Twelve separate teeth make up the stator of a small servo motor, and this is the sheet that they are stacked from, about 25 million a year. About the motor's axis, each tooth fills 30° between a 27.7 mm bore and a 55.1 mm outside diameter, which is shrunk into a 55 mm housing, and its stack is 52 mm high; a 2 mm pin centred at 27.5 mm radius behind one tooth keys the ring. Each tooth is wound alone with 200 turns of 0.3 mm wire before the ring is closed, faces an eight-pole rotor at up to 4500 r/min, and takes about 23 N sideways at peak torque.

Eight poles at 4500 r/min make the field alternate at 300 Hz, so the tooth must be laminated. I take 0.5 mm M400-50A, blanked from strip coated with bonding varnish; 104 sheets make the 52 mm.

The tooth is 4 mm wide. That leaves 31.7 mm² on each side for wire whose bare copper needs 14.1 mm². The yoke carries half the tooth's flux each way, so it needs 2 mm, and it has 2.2 mm where neighbours meet. The shoe spreads the tooth at the bore and leaves 2 mm between neighbours.

Two half-sheared pegs, 1.6 mm across and 0.25 mm proud, lock each sheet to the next in the die. On every sheet, they would also lock each stack to the next, so the sheet whose pegs would stand out of the stack's end, one in 104, has 1.6 mm through holes in their place. The program draws it as `end_sheet`, beside the common sheet, and the die has punches that go right through at that count. The stack ends flat, so I ask the designer of the terminal cap, which stands on that end, to leave out its two 1.8 mm recesses for pegs. One end of the yoke has a tongue of 0.5 mm radius and the other a groove, which line up the teeth as the ring closes. Every sheet has the half-round notch for the pin, so one die makes them all.

CAD program (CadQuery, mm):

```python
"""Stator lamination."""

import math
import cadquery as cq

TEETH = 12
STATOR_D = 55
SHRINK_FIT = 0.1  # the closed ring is gauged to +0.03/0, and the loosest fit grips up to 130 C
STATOR_BORE = 27.7
SHEET = 0.5
TOOTH_W = 4
YOKE = 24.5  # from the axis to the yoke's flat underside
SHOE = 14.8  # from the axis to the root of the shoe
SHOE_TIP = 0.5
SLOT_MOUTH = 2
TONGUE_R, TONGUE_AT = 0.5, 26.4  # tongue and groove between neighbouring yokes
DIMPLE_D, DIMPLE_H, DIMPLE_AT = 1.6, 0.25, (17.5, 24.5)  # half-sheared pegs, which interlock the sheets of a stack
STATOR_PIN = (2, 20)  # clocks and keys the stator in the frame
SECTOR = 360 / TEETH


def polar(r, degrees):
    return r * math.cos(math.radians(degrees)), r * math.sin(math.radians(degrees))


def lean(depth, degrees):
    return depth * math.tan(math.radians(degrees))


def tooth_outline():
    edge, tip = SECTOR / 2, SECTOR / 2 - math.degrees(SLOT_MOUTH / STATOR_BORE)
    back, bore = (STATOR_D + SHRINK_FIT) / 2, STATOR_BORE / 2
    flank = [polar(back, edge), (YOKE, lean(YOKE, edge)), (YOKE, TOOTH_W / 2), (SHOE, TOOTH_W / 2), polar(bore + SHOE_TIP, tip), polar(bore, tip)]
    return (
        cq.Workplane("XY")
        .polyline(flank)
        .threePointArc((bore, 0), polar(bore, -tip))
        .polyline([(x, -y) for x, y in reversed(flank)])
        .threePointArc((back, 0), flank[0])
        .close()
    )


def keyed_tooth():
    """The tooth with a tongue on one end of its yoke and a groove in the other."""
    return (
        tooth_outline()
        .extrude(SHEET)
        .moveTo(STATOR_D / 2, 0)  # notch for the pin
        .circle(STATOR_PIN[0] / 2)
        .cutBlind(SHEET)
        .moveTo(*polar(TONGUE_AT, SECTOR / 2))
        .circle(TONGUE_R)
        .extrude(SHEET)
        .moveTo(*polar(TONGUE_AT, -SECTOR / 2))
        .circle(TONGUE_R)
        .cutBlind(SHEET)
    )


dimples = [(x, 0) for x in DIMPLE_AT]
lamination = (
    keyed_tooth()
    .pushPoints(dimples)
    .circle(DIMPLE_D / 2)
    .extrude(SHEET + DIMPLE_H)
    .pushPoints(dimples)
    .circle(DIMPLE_D / 2)
    .cutBlind(DIMPLE_H)
)

result = lamination  # the common sheet
```
